Three bolts set the clamping force of a torque limiter, and this plate passes their push to a disc spring. With the spring-side face as datum, the spring bears on it at 70 mm diameter, the size of its hole; that hole closes by 0.7 mm under load and has to be kept central. A flat plate behind the spring comes within 3.7 mm of the datum. On the other side, cupped bolt tips 5 mm across, hardened to 38 HRC, press at 40 mm radius, 120° apart, with 2.57 kN each. They should grip enough to hold the setting. The hub's barrel passes through, 63.5 mm round with two flats 57.15 mm apart; the plate slides on it but must not turn. Yearly quantity: 6,000.

The plate has to span between three points without yielding, yet stay softer than the bolt tips. C45 toughened to about 30 HRC does both. It is blanked and pierced from strip, and the spigot is turned.

At 90 mm outside, it reaches 2.5 mm beyond the bolt tips. The hole is 63.8 mm round and 57.45 mm across its flats, so it slides with 0.3 mm of play and cannot turn. Treated as a ring on three supports, the bending moment at a bolt is about 18 N m; on the narrowest section, 13.1 × 4.5 mm, that is about 410 MPa, too much for untreated C45.

The spigot is 69 mm across, which still leaves 0.3 mm when the spring's hole has closed. It is 2 mm high, so 1.7 mm remains to the plate behind the spring at full load, and a 1 mm chamfer leads the spring on.

CAD program (build123d, mm):

```python
"""Pilot plate. The face that bears on the spring lies at z = 0."""

from build123d import *

INCH = 25.4
OUTER_D = 5 * INCH
BARREL_D = 2.5 * INCH
FLATS = 2.25 * INCH  # across the barrel's two flats
PLATE_PLAY, HOLE_CORNER_R = 0.3, 1  # the hole's blunt corners clear the edges of the flats
PILOT_D, PILOT_T = 90, 4.5
SPIGOT_D, SPIGOT_H, SPIGOT_LEAD = 69, 2, 1  # centres the spring, whose hole closes by 0.7 at full load


def barrel_hole():
    """The punched hole that slides on the barrel and is driven by its flats."""
    with BuildSketch() as hole:
        Circle((BARREL_D + PLATE_PLAY) / 2)
        Rectangle(OUTER_D, FLATS + PLATE_PLAY, mode=Mode.INTERSECT)
        fillet(vertices().filter_by(lambda v: abs(v.Y) > FLATS / 2), HOLE_CORNER_R)
    return hole.sketch


with BuildPart() as pilot:
    with BuildSketch():
        Circle(PILOT_D / 2)
    extrude(amount=PILOT_T)
    with BuildSketch():
        Circle(SPIGOT_D / 2)
    extrude(amount=-SPIGOT_H)
    chamfer(edges().group_by(Axis.Z)[0], SPIGOT_LEAD)
    extrude(barrel_hole(), PILOT_D, both=True, mode=Mode.SUBTRACT)

result = pilot.part
```
